- Right-hand suspension lever of a six-wheeled indoor robot. It carries the rear castor and passes part of its load forward to the drive wheel.
- Datum: x rearward from the drive axle, y from the robot's middle, z from the floor.
- Pivot at x = 100, z = 118, and a shackle pin at x = 0, z = 150. Both are 8 mm pins across y, in bushes that need 10 mm bores; the lever is 48 wide over its bores, centred on y = 142.
- Castor: top plate at z = 95, swivel axis at x = 155, y = 114, four M6 press-in studs on a 48 x 48 square. Its wheel trails 20 behind the axis.
- A damper 31 across stands at x = 50, y = 142, from z = 112 up. The lever must pass it.
- Under the lever's front end lies the rocker that carries the drive wheel, also 48 wide and centred on y = 142. Its tail ends at x = 62, and its cheeks reach up to z = 124. The lever swings up to 6 degrees each way and must clear it.
- Load: 150 N at the wheel, and briefly 490 N on a 10 mm sill.
- 5,000 a year.

The castor sits 28 mm inboard of the line of the pins, so this lever is twisted as well as bent. I make it a channel in 5 mm S355, blanked and bent, with the bores reamed in line afterwards so that the pins run free.

The two cheeks leave 38 mm between them, and the damper passes through. Ahead of x = 76 there is no web, only the cheeks reaching over to the shackle pin. At the rear the web widens into the castor's seat. The inner cheek has to stop before the seat, with a relief notch 8 mm wide; the outer one runs on to x = 166 to stiffen it.

At the notch, 490 N acts 57 mm away: 28 N m on an L-section of about 1,200 mm³, or 23 MPa. The twist governs: I estimate 300 MPa or more at the worst corners, near yield, so a sill test must watch them.

The part in CadQuery (millimetres):

```python
"""Right lever. Here y starts at the line of the pins, 142 from the robot's middle; x and z are as in the brief."""

from math import sin, sqrt, tan
import cadquery as cq

CASTOR_H = 95
CASTOR_AT = (155, 114)
CASTOR_HOLES, CASTOR_SEAT = [(x, y) for x in (-24, 24) for y in (-24, 24)], 33
ARM_Y = 142
ARM_T = 5
ARM_W = 48
ARM_EYE = 11
ARM_ROOT, RELIEF, RELIEF_R = CASTOR_H + 2 * ARM_T, 8, 3  # the notch beside the castor's seat: width, and radius on the seat's side
LEVER_PIVOT = (100, 118)
SHACKLE_PINS = [(0, 113), (0, 150)]
DAMPER_X = 50


def panel(workplane, corners):
    """A flat panel through corners (x, y) or (x, y, radius); the first corner is sharp."""
    points = [cq.Vector(*c[:2]) for c in corners]
    outline = workplane.moveTo(points[0].x, points[0].y)
    for i in range(1, len(corners)):
        corner = points[i]
        if len(corners[i]) == 2:
            outline = outline.lineTo(corner.x, corner.y)
            continue
        radius = corners[i][2]
        back = (points[i - 1] - corner).normalized()
        ahead = (points[(i + 1) % len(points)] - corner).normalized()
        half_angle = back.getAngle(ahead) / 2
        first = corner + back * (radius / tan(half_angle))
        middle = corner + (back + ahead).normalized() * (radius / sin(half_angle) - radius)
        last = corner + ahead * (radius / tan(half_angle))
        outline = outline.lineTo(first.x, first.y).threePointArc((middle.x, middle.y), (last.x, last.y))
    return outline.close().extrude(ARM_T)


def bend(side, x0, x1):
    """The quarter turn between the web and a cheek; its inner radius is the thickness."""
    y, inner, outer = ARM_W / 2 - 2 * ARM_T, ARM_T, 2 * ARM_T
    return (
        cq.Workplane("YZ", origin=(x0, 0, 0))
        .moveTo(side * y, ARM_ROOT - outer)
        .threePointArc((side * (y + outer / sqrt(2)), ARM_ROOT - outer / sqrt(2)), (side * (y + outer), ARM_ROOT))
        .lineTo(side * (y + inner), ARM_ROOT)
        .threePointArc((side * (y + inner / sqrt(2)), ARM_ROOT - inner / sqrt(2)), (side * y, ARM_ROOT - inner))
        .close()
        .extrude(x1 - x0)
    )


def make_right_lever():
    """A channel that runs to the seat of a castor, which lies inboard; its outer cheek runs on beside the seat.
    Its cheeks reach forward over the rocker's tail, past the damper on both sides."""
    (x, z), (u, v), start = SHACKLE_PINS[1], LEVER_PIVOT, DAMPER_X + 26
    seat_x, seat_y, half = CASTOR_AT[0], CASTOR_AT[1] - ARM_Y, ARM_W / 2 - 2 * ARM_T
    near, far = seat_x - CASTOR_SEAT, seat_x + CASTOR_SEAT
    short, long = near - RELIEF, seat_x + ARM_EYE

    plan = [
        (start, half),
        (long, half),
        (far, seat_y + CASTOR_SEAT, 6),
        (far, seat_y - CASTOR_SEAT, 6),
        (near, seat_y - CASTOR_SEAT, 6),
        (near, 3.5 - half, RELIEF_R),
        (short, 3.5 - half, 3),
        (short, -half),
        (start, -half),
    ]
    lever = (
        panel(cq.Workplane("XY", origin=(0, 0, CASTOR_H)), plan)
        .pushPoints([(seat_x + a, seat_y + b) for a, b in CASTOR_HOLES])
        .circle(6 / 2)
        .cutThruAll()
    )

    nose = [
        (start, 128, 10),
        (start - 12, z - ARM_EYE, 10),
        (x - ARM_EYE, z - ARM_EYE, 10),
        (x - ARM_EYE, z + ARM_EYE, 10),
        (start - 20, z + ARM_EYE, 30),
        (u, v + 16, 30),
    ]
    for side, stop, face_y in ((-1, short, ARM_T - ARM_W / 2), (1, long, ARM_W / 2)):
        corners = [(start, ARM_ROOT), *nose, (stop, SHACKLE_PINS[0][1] + ARM_EYE, 6), (stop, ARM_ROOT)]
        cheek = (
            panel(cq.Workplane("XZ", origin=(0, face_y, 0)), corners)
            .pushPoints([(x, z), (u, v)])
            .circle(10 / 2)
            .cutThruAll()
        )
        lever = lever.union(bend(side, start, stop)).union(cheek)
    return lever


result = make_right_lever()
```
